- Closes the top of a toy drone's body over plugs and wires, and keeps four motors in their seats.
- Datum: body axis, deck's upper face z = 0. The deck is 34 mm across, with arms on the diagonals 10.4 mm wide at radius 12 and 6.6 mm at 29.5.
- Motors: radius 33, cans 6 mm across up to z = 5.7, then a 2.2 mm nose to 6.2. Thrust lifts each by 0.12 N. Seats are 7.9 mm outside at the deck.
- Propeller hubs start at z = 6.9; blades sweep outside radius 15.5. Those at 45° and 225° turn anticlockwise; fitters must see which.
- Lamp on the axis: 4.7 mm across, up to z = 10.4; its 5.7 mm flange ends at 7.0.
- Screws 1.4 x 5 come from below at radius 24.8, through 3.0 mm holes in the deck, tips at z = 3.1. The part they clamp lies at z = -0.7.
- On the deck, 1.6 mm high: a collar round each screw hole, 4.4 mm across, and fences along both sides of each arm, at radius 18.6 to 23.3 and 26.6 to 28.4. The fences' outer faces lie 0.82 mm inside the arm's edges and locate the cover. The motor's leads run between collar and fences.
- Wire pairs enter at deck level at 9, 90, 171, 248, 270 and 292°.
- 200,000 a year, indoor falls of 1 m.

One moulding does the covering and the motor clamping, which saves four loose caps. It is injection moulded in polypropylene with 0.7 mm walls. It is open underneath, so the mould needs no slides.

Each arm is an upturned trough 4.3 mm high, far stiffer than a flat strip of the same wall. It ends in a cap whose underside touches the can at z = 5.7. A 3.0 mm hole clears the nose, and 0.5 mm is left under the propeller hub.

The middle is a shallow dome, 8.0 mm high at the axis, where no blade passes. A 5.0 mm hole lets the lamp through but not its flange.

Four 2.8 mm bosses pass through the deck's holes and land on the part below, so the screws reach 3.8 mm, point included, into 1.1 mm pilot holes. Six notches, 1.8 x 1 mm, let the wires in. A small pip marks the arms at 45° and 225°. Rings and twelve curved vanes, 0.35 mm high, decorate the dome.

CAD program (FreeCAD, mm):

```python
"""Top cover. The deck's upper face, z = 0 in the brief, lies at DECK_Z = 16.8 here."""

import FreeCAD as App
import Part
from FreeCAD import Vector
from math import cos, radians, sin, sqrt, tan

WALL = 0.7
DRAFT = 1
DIAGONALS = (45, 135, 225, 315)
LEAD_IN = 0.3
DECK_Z = 16.8
DECK_UNDER = DECK_Z - WALL
CHANNEL_W = 1.8
BODY_R = 17
ARM_ROOT = (12, 10.4)  # radius, width
ARM_END = (29.5, 6.6)
ROTOR_AT = 33
POD_D = 7.7
COVER_EDGE_Z = 21.6
COVER_TOP_Z = 24.8
ARM_TOP_Z = 21.1
CAP_ROUND = 1.3
RELIEF = 0.35
RELIEF_RINGS = (3.1, 5.6)
SWIRLS = 12
SWIRL_SPAN = (7.4, 15.2)
SWIRL_TURN = 62
SWIRL_W = 1.1
LEAD_WAYS = (9, 90, 171, 248, 270, 292)  # notches in the skirt
PIP = (0.9, 0.2)  # diameter, height: marks the arms whose propellers turn anticlockwise
SCREW_AT = 24.8
SCREW_PILOT = 1.1
BOSS_D = 2.8
MOTOR_TOP_Z = 22.5
NOSE = (2.2, 0.5)
HANDS = (1, -1, 1, -1)  # 1 turns anticlockwise, seen from above
LAMP_D = 4.7

ORIGIN = Vector(0, 0, 0)
Z_AXIS = Vector(0, 0, 1)


def turned(angle, along, across=0, z=0):
    """The point that lies along and across a ray from the centre."""
    a = radians(angle)
    return Vector(*[round(v, 3) for v in (along * cos(a) - across * sin(a), along * sin(a) + across * cos(a), z)])


def lean(height, angle=DRAFT):
    return height * tan(radians(angle))


def arm_width(r):
    return ARM_ROOT[1] + (ARM_END[1] - ARM_ROOT[1]) * (r - ARM_ROOT[0]) / (ARM_END[0] - ARM_ROOT[0])


def trough(r, width, base, depth, corner, inset):
    """An arm's section across x = r: open side at the height base, closed side depth above it (below, if negative)."""
    way = 1 if depth > 0 else -1
    half, deep = width / 2 - inset, abs(depth) - inset
    radius = corner - inset
    # The corner arcs run from the leaning sides (4 degrees) to the flat closed side (90 degrees)
    flat = half - lean(deep, 4) - radius * tan(radians(43))

    def at(y, height):
        return Vector(r, y, base + way * height)

    def on_corner(side, angle):
        a = radians(angle)
        return at(side * (flat + radius * cos(a)), deep - radius + radius * sin(a))

    return Part.Wire([
        Part.LineSegment(at(-half, 0), at(half, 0)).toShape(),
        Part.LineSegment(at(half, 0), on_corner(1, 4)).toShape(),
        Part.Arc(on_corner(1, 4), on_corner(1, 47), on_corner(1, 90)).toShape(),
        Part.LineSegment(on_corner(1, 90), on_corner(-1, 90)).toShape(),
        Part.Arc(on_corner(-1, 90), on_corner(-1, 47), on_corner(-1, 4)).toShape(),
        Part.LineSegment(on_corner(-1, 4), at(-half, 0)).toShape(),
    ])


def cover_dome(inset):
    edge, rise = BODY_R - 0.25, COVER_TOP_Z - COVER_EDGE_Z
    crown = (edge**2 + rise**2) / (2 * rise) - inset
    middle = Vector(0, 0, COVER_TOP_Z - inset - crown)
    top = Vector(0, 0, COVER_TOP_Z - inset)
    axis_foot = Vector(0, 0, DECK_Z)
    foot = Vector(BODY_R - inset, 0, DECK_Z)
    shoulder = Vector(edge - inset, 0, middle.z + sqrt(crown**2 - (edge - inset) ** 2))

    # Shoulder round, tangent to the wall and to the crown
    radius = 1.1 - inset
    up = (shoulder - foot).normalize()
    inward = Vector(-up.z, 0, up.x)
    p = foot + inward * radius - middle
    t = -p.dot(up) + sqrt(p.dot(up) ** 2 - p.dot(p) + (crown - radius) ** 2)
    centre = middle + p + up * t
    on_wall = foot + up * t
    outward = (centre - middle).normalize()
    on_crown = middle + outward * crown
    on_round = centre + (outward - inward).normalize() * radius
    halfway = middle + (outward + Z_AXIS).normalize() * crown

    section = Part.Wire([
        Part.LineSegment(top, axis_foot).toShape(),
        Part.LineSegment(axis_foot, foot).toShape(),
        Part.LineSegment(foot, on_wall).toShape(),
        Part.Arc(on_wall, on_round, on_crown).toShape(),
        Part.Arc(on_crown, halfway, top).toShape(),
    ])
    return Part.Face(section).revolve(ORIGIN, Z_AXIS, 360)


def cover_arm(inset):
    # The loft starts 1 below the deck's face and is trimmed flat there
    sunk = 1
    arm = Part.makeLoft(
        [
            trough(r, arm_width(r) + 2 * lean(sunk, 4), DECK_Z - sunk, ARM_TOP_Z - DECK_Z + sunk, 1.2, inset)
            for r in (ARM_ROOT[0], ROTOR_AT - 1)
        ],
        True,
        True,
    )
    arm = arm.cut(Part.makeBox(40, 20, 2 * sunk, Vector(0, -10, DECK_Z - 2 * sunk)))

    height = MOTOR_TOP_Z + WALL - DECK_Z - inset
    pod = Part.makeCone(POD_D / 2 + 0.1 - inset, POD_D / 2 + 0.02 - inset, height, Vector(ROTOR_AT, 0, DECK_Z))
    rim = [e for e in pod.Edges if e.CenterOfMass.z > DECK_Z + height - 0.01]
    pod = pod.makeFillet(max(CAP_ROUND - 1.4 * inset, 0.3), rim)
    return arm.fuse(pod).removeSplitter()


def cover_body(inset):
    """The cover as one solid, inset from its outside."""
    arm = cover_arm(inset)
    arms = [arm.rotated(ORIGIN, Z_AXIS, a) for a in DIAGONALS]
    return cover_dome(inset).multiFuse(arms).removeSplitter()


def cover_relief():
    """Two rings round the lamp, and a whirl of vanes."""
    inner, outer = SWIRL_SPAN
    height = COVER_TOP_Z + 1
    start, middle, end = [turned(-SWIRL_TURN * k, inner + (outer - inner) * k) for k in (0, 0.5, 1)]
    centre = Part.Circle(start, middle, end).Center

    # Half the vane's width, square to its centre line at each point
    a, b, c = [(p - centre).normalize() * (SWIRL_W / 2) for p in (start, middle, end)]
    outline = Part.Wire([
        Part.Arc(start + a, middle + b, end + c).toShape(),
        Part.Arc(end + c, end + c.cross(Z_AXIS), end - c).toShape(),
        Part.Arc(end - c, middle - b, start - a).toShape(),
        Part.Arc(start - a, start - a.cross(Z_AXIS), start + a).toShape(),
    ])
    vane = Part.Face(outline).extrude(Vector(0, 0, height))
    parts = [vane.rotated(ORIGIN, Z_AXIS, 360 / SWIRLS * i) for i in range(SWIRLS)]
    for r in RELIEF_RINGS:
        parts.append(Part.makeCylinder(r + SWIRL_W - 0.2, height).cut(Part.makeCylinder(r, height)))
    return parts[0].multiFuse(parts[1:]).common(cover_dome(-RELIEF))


def wire_notches():
    notch = Part.makeBox(3, CHANNEL_W, 1, Vector(BODY_R - 1.5, -CHANNEL_W / 2, DECK_Z))
    return [notch.rotated(ORIGIN, Z_AXIS, a) for a in LEAD_WAYS]


def make_top_cover():
    cover = cover_body(0).fuse(cover_relief()).removeSplitter()
    cover = cover.cut(cover_body(WALL))

    # Screw bosses reach through the deck's collars
    bosses = []
    for a in DIAGONALS:
        bosses.append(Part.makeCone(BOSS_D / 2, BOSS_D / 2 + 0.04, ARM_TOP_Z - WALL / 2 - DECK_UNDER - LEAD_IN,
                                    turned(a, SCREW_AT, 0, DECK_UNDER + LEAD_IN)))
        bosses.append(Part.makeCone(BOSS_D / 2 - 0.2, BOSS_D / 2, LEAD_IN, turned(a, SCREW_AT, 0, DECK_UNDER)))
    cover = cover.multiFuse(bosses).removeSplitter()

    holes = [Part.makeCylinder(LAMP_D / 2 + 0.15, 4, Vector(0, 0, COVER_TOP_Z + 1 - 4))]
    for a in DIAGONALS:
        holes.append(Part.makeCylinder(SCREW_PILOT / 2, ARM_TOP_Z - WALL - DECK_UNDER + 0.05,
                                       turned(a, SCREW_AT, 0, DECK_UNDER)))
        holes.append(Part.makeCylinder(NOSE[0] / 2 + 0.4, 5, turned(a, ROTOR_AT, 0, COVER_TOP_Z + 1 - 5)))
    cover = cover.cut(holes + wire_notches())

    pips = [
        Part.makeCone(PIP[0] / 2, PIP[0] / 2 - 0.1, PIP[1], turned(a, ARM_END[0] - 2, 0, ARM_TOP_Z))
        for a, hand in zip(DIAGONALS, HANDS) if hand > 0
    ]
    return cover.multiFuse(pips).removeSplitter()


result = make_top_cover()
Part.show(result)
```
